- Closes a slot in the chest of a lobby robot. Two infrared distance sensors behind it look out and down at the floor.
- The slot is 120 x 14 mm with round ends, in a 3 mm plastic wall. The wall is curved: it falls back 5 mm from the middle to the slot's ends.
- Must pass infrared and hide the sensors from guests.
- Fitted from inside, before the sensors. Nothing may stand proud of the wall outside.
- A child's finger may press it with 10 N; cleaners wipe it daily.
- -10 to 45 °C.
- Volume: 3,000 a year.

Polycarbonate coloured with an infrared-transmitting dye looks black but lets infrared through, and it doesn't crack under a finger. The usual black grade won't do: its carbon black stops infrared too, and would blind the sensors. A flat strip cut from sheet would leave a gap at the curved wall, so the window is moulded to the wall's own shape.

It has a step. The middle fills the slot with 0.2 mm play all round, and its face stays 0.8 mm below the wall's surface, where passing luggage is less likely to scratch it. Behind the wall a flange reaches 4 mm past the slot on every side, and is glued there with 0.1 mm left for adhesive.

A finger's push pulls on that bond. Its area is about 1,070 mm², so 10 N makes only 0.01 MPa. The flange is 1.3 mm thick and the middle 3.6 mm. The back follows the same curve, without a pocket or rib in the sensors' view.

The model, in FreeCAD:

```python
"""Slot window."""

import math

import FreeCAD as App
import Part
from FreeCAD import Vector

SHELL_WALL = 3
TORSO = [(62, 192, 192, 2, 2), (79, 192, 192, 2, 2), (104, 189, 189, 2, 2), (125, 181, 181, 2.1, 2), (150, 171, 173, 2.4, 2), (190, 162, 168, 3.4, 2.05), (230, 167, 167, 4.1, 2.1), (275, 173, 167, 4.3, 2.15),
         (330, 176, 167, 4.3, 2.15), (400, 174, 166, 4.2, 2.15), (460, 169, 163, 3.6, 2.15), (505, 161, 157, 2.8, 2.1), (540, 150, 147, 2.3, 2.1), (570, 132, 133, 2.1, 2.05)]
SLOT_Z, SLOT_W, SLOT_H = 229, 120, 14


def evenly(rows, count):
    """Rows at even steps of their first column, on curves that never overshoot; each with its slopes."""
    rates = [[(v - u) / (b[0] - a[0]) for u, v in zip(a, b)] for a, b in zip(rows, rows[1:])]
    slopes = [rates[0], *([2 * p * q / (p + q) if p * q > 0 else 0 for p, q in zip(a, b)] for a, b in zip(rates, rates[1:])), rates[-1]]
    out = []
    for i in range(count):
        s = rows[0][0] + i * (rows[-1][0] - rows[0][0]) / (count - 1)
        k = max(j for j in range(len(rows) - 1) if rows[j][0] <= s)
        h = rows[k + 1][0] - rows[k][0]
        t = (s - rows[k][0]) / h
        out.append([(1 + 2 * t) * (1 - t) ** 2 * a + t * (1 - t) ** 2 * h * p + t * t * (3 - 2 * t) * b + t * t * (t - 1) * h * q for a, b, p, q in zip(rows[k], rows[k + 1], slopes[k], slopes[k + 1])])
    near = [(out[max(i - 1, 0)], out[min(i + 1, count - 1)]) for i in range(count)]
    return [(row, [(v - u) / (b[0] - a[0]) for u, v in zip(a, b)]) for row, (a, b) in zip(out, near)]


def polar(r, angle):
    return r * math.cos(math.radians(angle)), r * math.sin(math.radians(angle))


def torso_radius(depth, width, flank, chest, angle):
    r = width
    for _ in range(12):
        x, y = polar(r, angle)
        r /= (abs(x / depth) ** flank + abs(y / width) ** chest) ** (2 / (flank + chest))
    return r


def torso(inset, toward):
    """A little more than the half of the torso that faces the angle toward, inset under its skin."""
    wires = []
    for (z, depth, width, *flat), slope in evenly(TORSO, 30):
        depth, width = depth - inset * math.hypot(1, slope[1]), width - inset * math.hypot(1, slope[2])
        points = [Vector(*polar(torso_radius(depth, width, *flat, a), a), z) for a in range(toward - 100, toward + 101, 10)]
        curve = Part.BSplineCurve()
        curve.interpolate(Points=points, Parameters=[float(i) for i in range(len(points))])
        wires.append(Part.Wire([curve.toShape(), Part.LineSegment(points[-1], points[0]).toShape()]))
    return Part.makeLoft(wires, True, False, False, 8)


def slot_prism(grow):
    x = -130
    r = SLOT_H / 2 + grow
    y = (SLOT_W - SLOT_H) / 2
    low, high = SLOT_Z - r, SLOT_Z + r
    outline = Part.Wire([
        Part.LineSegment(Vector(x, -y, low), Vector(x, y, low)).toShape(),
        Part.Arc(Vector(x, y, low), Vector(x, y + r, SLOT_Z), Vector(x, y, high)).toShape(),
        Part.LineSegment(Vector(x, y, high), Vector(x, -y, high)).toShape(),
        Part.Arc(Vector(x, -y, high), Vector(x, -y - r, SLOT_Z), Vector(x, -y, low)).toShape(),
    ])
    return Part.Face(outline).extrude(Vector(-70, 0, 0))


flange = slot_prism(4).common(torso(SHELL_WALL + 0.1, 180))

window = slot_prism(-0.2).common(torso(0.8, 180))
window = window.fuse(flange).removeSplitter()
window = window.cut(torso(SHELL_WALL + 1.4, 180)).removeSplitter()

result = window
Part.show(result)
```
